Connect a worm reducer to a track sprocket. All positions are x, measured outward from the reducer's middle.

- Reducer: hollow hub, bore 25 H8, from x = -56 to 56, keyway 8 mm wide.
- Outer bearing: inner ring of 30 mm bore, from x = 210.1 to 248.2. It is self-aligning about x = 226.
- Sprocket: hub of 30 mm bore, from x = 248.2 to 308, with two opposite keyways 8 mm wide.
- Bearing ring and sprocket hub must be clamped together endwise on the shaft with about 35 kN.
- The shaft goes in from the sprocket side, through a 48 mm hole at x = 200 to 208.
- Torque 160 N m steady and 300 N m for seconds, at 50 rpm, both ways. Track pull at the sprocket, x = 270: 4.4 kN at peak.
- Wet and muddy. 400 a year.

The bores fix two diameters: 24.98 mm in the reducer, 29.99 mm under bearing and sprocket. Between them a 36 mm collar ends at x = 210.1 and gives the bearing ring its stop. It still passes the 48 mm hole.

The shaft ends at x = 307, 1 mm inside the sprocket hub, so an M12 screw in its end, with a washer, clamps hub and ring and not the shaft itself.

The worst section is where the 25 mm length meets the collar's cone, at x = 185. The reducer's reaction of 0.86 kN bends it at 103 MPa, and 300 N m twists it at 98 MPa, about 200 MPa combined. I use 42CrMo4, bought quenched and tempered, which leaves room for reversing loads and keyways.

Two keys in line, 50 and 70 mm long, drive from the reducer, and two opposite 50 mm keys drive the sprocket. The shaft is turned, keywayed, ground on its seats and zinc plated.

CAD program (build123d, mm):

```python
"""Drive shaft, along Z from its end in the reducer: z = x + 56, with x from the reducer's middle."""

from functools import cache
from build123d import *

TRACK_X = 270
PLATE_X1 = 208
LEAD_IN = 0.5
SHAFT_CHAMFER = 1
SPROCKET_HUB_OUT = 38
OUTPUT_L = 112
OUTPUT_BORE = 25
UCF_H = 40.2
UCF_BORE = 30
UCF_RING_L = 38.1
SHAFT_D, SEAT_D = 24.98, 29.99  # in the reducer; under bearing and sprocket
COLLAR_D, COLLAR_L, COLLAR_CONE = 36, 10, 15
END_DRAW = 1  # the shaft ends inside the hub, so the end screw clamps hub and inner ring on the collar
SHAFT_L = OUTPUT_L / 2 + TRACK_X + SPROCKET_HUB_OUT - END_DRAW
COLLAR_Z = OUTPUT_L / 2 + PLATE_X1 + UCF_H - UCF_RING_L
KEY_W = 8
KEY_H = 7
KEY_L = 50
LONG_KEY_L = 70
KEY_SINK = 4
SHORT_KEY_X, LONG_KEY_X, SPROCKET_KEY_X = -27, 37, 278
END_SCREW, END_PITCH, END_THREAD_L, END_DRILL_L = 12, 1.75, 26, 33
X = Vector(1, 0, 0)
Z = Vector(0, 0, 1)


def frame(origin, z, x):
    return Location(Plane(origin=origin, x_dir=x, z_dir=z))


def outline(points, rounds=None):
    """A face through the points; rounds gives a radius for some of them, by their number."""
    with BuildSketch() as face:
        with BuildLine():
            Polyline(*points, close=True)
        make_face()
        for k, radius in (rounds or {}).items():
            fillet(face.vertices().sort_by_distance((*points[k], 0))[0], radius)
    return face.sketch


def turned(points, rounds=None):
    """A solid of revolution about Z from (radius, z) points."""
    section = outline(points, rounds)
    with BuildPart() as part:
        with BuildSketch(Plane.XZ):
            add(section)
        revolve(axis=Axis.Z)
    return part.part


def key_seat(x, bore, turn=0):
    """The floor of a keyway, x from the reducer's middle."""
    return Rot(0, 0, turn) * frame((bore / 2 - KEY_SINK, 0, OUTPUT_L / 2 + x), X, Z)


SHORT_KEYS = [key_seat(SHORT_KEY_X, OUTPUT_BORE), key_seat(SPROCKET_KEY_X, UCF_BORE), key_seat(SPROCKET_KEY_X, UCF_BORE, 180)]
LONG_KEY = key_seat(LONG_KEY_X, OUTPUT_BORE)


@cache
def make_drive_shaft():
    body, collar, seat, cone = SHAFT_D / 2, COLLAR_D / 2, SEAT_D / 2, COLLAR_Z - COLLAR_L
    with BuildPart() as part:
        add(turned([(0, 0), (body - SHAFT_CHAMFER, 0), (body, SHAFT_CHAMFER), (body, cone - COLLAR_CONE), (collar, cone), (collar, COLLAR_Z - LEAD_IN), (collar - LEAD_IN, COLLAR_Z),
                    (seat, COLLAR_Z), (seat, SHAFT_L - SHAFT_CHAMFER), (seat - SHAFT_CHAMFER, SHAFT_L), (0, SHAFT_L)], {7: LEAD_IN}))
        for seats, length in ((SHORT_KEYS, KEY_L), ([LONG_KEY], LONG_KEY_L)):  # DIN 6885 keyways
            with BuildSketch(*[Plane(seat) for seat in seats]):
                SlotOverall(length, KEY_W)
            extrude(amount=KEY_H, mode=Mode.SUBTRACT)
        with Locations((0, 0, SHAFT_L)):
            Hole(END_SCREW / 2, END_THREAD_L)
            Hole((END_SCREW - END_PITCH) / 2, END_DRILL_L)
    return part.part


result = make_drive_shaft()
```
